This is the floor of a camera drone's body. Datum: middle of the rotors, x left, y aft, mm; mirror everything in x unless noted. M3 standoffs, 6 across, stand on it at (19, -118), (40, -88), (51.9, -67.6), (52.6, -26.4), (71.4, 33.8), (51.9, 67.6), (32, 157) and (32, 217). Four arms run outward, 30 degrees off x. Each drops a square tab, 8 along the arm, 12 across and 2.7 deep, centred at (42.7, ±41.5), with an M3 screw at (51.4, ±46.5) and an M3 bolt at (58.3, ±50.5). At full thrust each arm presses down with 420 N at its inner end. Boards: M3 on a 30.5 square about (0, -11), M2 on a 25.5 square about (0, -88). M4 clips at (29, 95). Left only: M2 at (53, -8.5) and (53, -17.5). Sixty a year; our router takes neither metal nor carbon.

With metal and carbon ruled out, I choose phenolic laminate, a stiff sheet that the router can cut, and every feature here can be routed or drilled. I take 3 mm, so the 2.7 mm tabs end 0.3 mm inside the underside.

The outline follows the standoffs: 352 mm long, widest beside the rear arm roots, and narrowed to 74 mm at the tail. Each arm slot is 8.2 by 12.3 mm, which gives the tab 0.2 mm along and the sheet's thickness 0.3 mm. A cutter leaves round corners, so 2 mm holes are drilled at all four and the square tab seats. A 0.5 mm lead-in on top helps the arm find its slot.

Screw holes have 0.2 mm of clearance. Six vents, 16 mm wide, open the middle between the fixings. The 420 N at each root bends a thin plate close to its slot, and I can't settle that in a line, so one arm gets a pull test before the first craft flies.

The part in FreeCAD (millimetres):

```python
"""Bottom plate."""

import math

import FreeCAD as App
import Part
from FreeCAD import Vector

TRACK, WHEELBASE = 444, 290
SWEEP = 30  # the arms' angle from the cross axis
CORNERS = {"front left": (1, -1), "rear left": (1, 1), "rear right": (-1, 1), "front right": (-1, -1)}
M2_CLEAR = 2.2
M3_CLEAR = 3.2
M4_CLEAR = 4.2
TAB_PLAY = 0.2
SHEET_PLAY = 0.3
LEAD_IN = 0.5
RELIEF_D = 2
PLATE_T = 3
TAIL_Y, TAIL_HALF = 224, 37
NOSE_POST, WHIP_POST, TAIL_POST = (19, -118), (32, 157), (32, 217)
POSTS = [NOSE_POST, (40, -88), WHIP_POST, TAIL_POST]
POST_A = -186
POST_B = 18
FRONT_POST_A = -206  # further in, clear of a damper's nut in the plate above
REAR_POST_B = 21  # further from the arm, to leave room for a battery lead
ARM_T = 12
ROOT_TAB, ROOT_SCREW_A, ROOT_BOLT_A = (-211, -203), -197, -189
VIDEO_Y = -88
VIDEO_BOLTS = 25.5
USB_AT = (53, -13)
USB_BOLTS = 9
CLIP_AT = (17, 95)
CLIP_REACH = 12
STACK_Y = -11
STACK_BOLTS = 30.5


def arc_face(arcs):
    """A face bounded by arcs (start, middle, end) and the lines that join them."""
    edges = []
    for arc, following in zip(arcs, arcs[1:] + arcs[:1]):
        edges += [Part.Arc(*arc).toShape(), Part.makeLine(arc[2], following[0])]
    return Part.Face(Part.Wire(edges))


def outline(*corners):
    """A polygon from (x, y, corner radius)."""
    points = [Vector(x, y, 0) for x, y, _ in corners]
    arcs = []
    for i, (point, corner) in enumerate(zip(points, corners)):
        radius = corner[2]
        back = (points[i - 1] - point).normalize()
        ahead = (points[(i + 1) % len(points)] - point).normalize()
        half = back.getAngle(ahead) / 2
        reach = radius / math.tan(half)
        inward = (back + ahead).normalize()
        arcs.append((point + back * reach, point + inward * (radius / math.sin(half) - radius), point + ahead * reach))
    return arc_face(arcs)


def both_sides(points):
    """Points of the left half, followed by their twins on the right."""
    return [*points, *[(-p[0], *p[1:]) for p in reversed(points)]]


def tab_slot(length, thickness):
    """A slot with a round relief at each corner."""
    x, y = (length + TAB_PLAY) / 2, (thickness + SHEET_PLAY) / 2
    r = RELIEF_D / 2
    d = r * math.sqrt(0.5)
    return arc_face([
        (Vector(x, y - r, 0), Vector(x + d, y + d, 0), Vector(x - r, y, 0)),
        (Vector(-x + r, y, 0), Vector(-x - d, y + d, 0), Vector(-x, y - r, 0)),
        (Vector(-x, -y + r, 0), Vector(-x - d, -y - d, 0), Vector(-x + r, -y, 0)),
        (Vector(x - r, -y, 0), Vector(x + d, -y - d, 0), Vector(x, -y + r, 0)),
    ])


def slot_mouth():
    """The lead-in of a root slot, under z = 0."""
    wires = []
    for z, more in ((0, 2 * LEAD_IN), (-LEAD_IN, 0)):
        x = (ROOT_TAB[1] - ROOT_TAB[0] + TAB_PLAY + more) / 2
        y = (ARM_T + SHEET_PLAY + more) / 2
        wires.append(Part.makePolygon([Vector(x, y, z), Vector(-x, y, z), Vector(-x, -y, z), Vector(x, -y, z),
                                       Vector(x, y, z)]))
    return Part.makeLoft(wires, True, True)


def arm_frame(corner):
    sx, sy = CORNERS[corner]
    return App.Placement(Vector(sx * TRACK / 2, sy * WHEELBASE / 2, 0),
                         App.Rotation(Vector(0, 0, 1), sy * (SWEEP if sx > 0 else 180 - SWEEP)))


def hand(corner):
    return -CORNERS[corner][0] * CORNERS[corner][1]


def on_arm(corner, a, b, z):
    return arm_frame(corner) * App.Placement(Vector(a, hand(corner) * b, z), App.Rotation())


def arm_xy(corner, a, b):
    position = on_arm(corner, a, b, 0).Base
    return position.x, position.y


def square(pitch):
    return [(sx * pitch / 2, sy * pitch / 2) for sx in (1, -1) for sy in (1, -1)]


def holes(points, diameter):
    return [Part.makeCylinder(diameter / 2, PLATE_T, Vector(x, y, 0)) for x, y in points]


BRACE_POSTS = {"front": (FRONT_POST_A, POST_B), "rear": (POST_A, REAR_POST_B)}
ROOT_POSTS = [arm_xy(c, *post) for c in CORNERS for post in (BRACE_POSTS[c.split()[0]], (POST_A, -POST_B))]
ALL_POSTS = both_sides(POSTS) + ROOT_POSTS
ROOT_SLOTS = [on_arm(c, sum(ROOT_TAB) / 2, 0, 0) for c in CORNERS]
ROOT_BOLTS = [arm_xy(c, ROOT_BOLT_A, 0) for c in CORNERS]
ROOT_SCREWS = [arm_xy(c, ROOT_SCREW_A, 0) for c in CORNERS]
CLIP_BOLTS = both_sides([(CLIP_AT[0] + CLIP_REACH, CLIP_AT[1])])
USB_SCREWS = [(USB_AT[0], USB_AT[1] + k * USB_BOLTS / 2) for k in (1, -1)]

side = [(23, -128, 6), (30, -102, 20), (45, -92, 5), (45, -74, 3), (55, -73.5, 4), (73, -42, 5), (58, -20, 10), (58, 18, 10),
        (77, 32, 4), (54, 74, 4), (TAIL_HALF, 80, 15), (TAIL_HALF, TAIL_Y, 6)]
up = Vector(0, 0, PLATE_T)
plate = outline(*both_sides(side)).extrude(up)

slot = tab_slot(ROOT_TAB[1] - ROOT_TAB[0], ARM_T).extrude(up)
cutters = [slot.transformed(place.toMatrix()) for place in ROOT_SLOTS]
for y, length in ((-53, 22), (58, 44), (146, 22)):  # vents
    for x in (-12, 12):
        low, high = y - length / 2, y + length / 2
        cutters.append(outline((x - 8, low, 4), (x + 8, low, 4), (x + 8, high, 4), (x - 8, high, 4)).extrude(up))
cutters += holes(ALL_POSTS + ROOT_BOLTS + ROOT_SCREWS + [(x, STACK_Y + y) for x, y in square(STACK_BOLTS)], M3_CLEAR)
cutters += holes([(x, VIDEO_Y + y) for x, y in square(VIDEO_BOLTS)] + USB_SCREWS, M2_CLEAR)
cutters += holes(CLIP_BOLTS, M4_CLEAR)
plate = plate.cut(cutters)

mouth = slot_mouth()
top = App.Placement(up, App.Rotation())
plate = plate.cut([mouth.transformed((place * top).toMatrix()) for place in ROOT_SLOTS])

result = plate
Part.show(result)
```
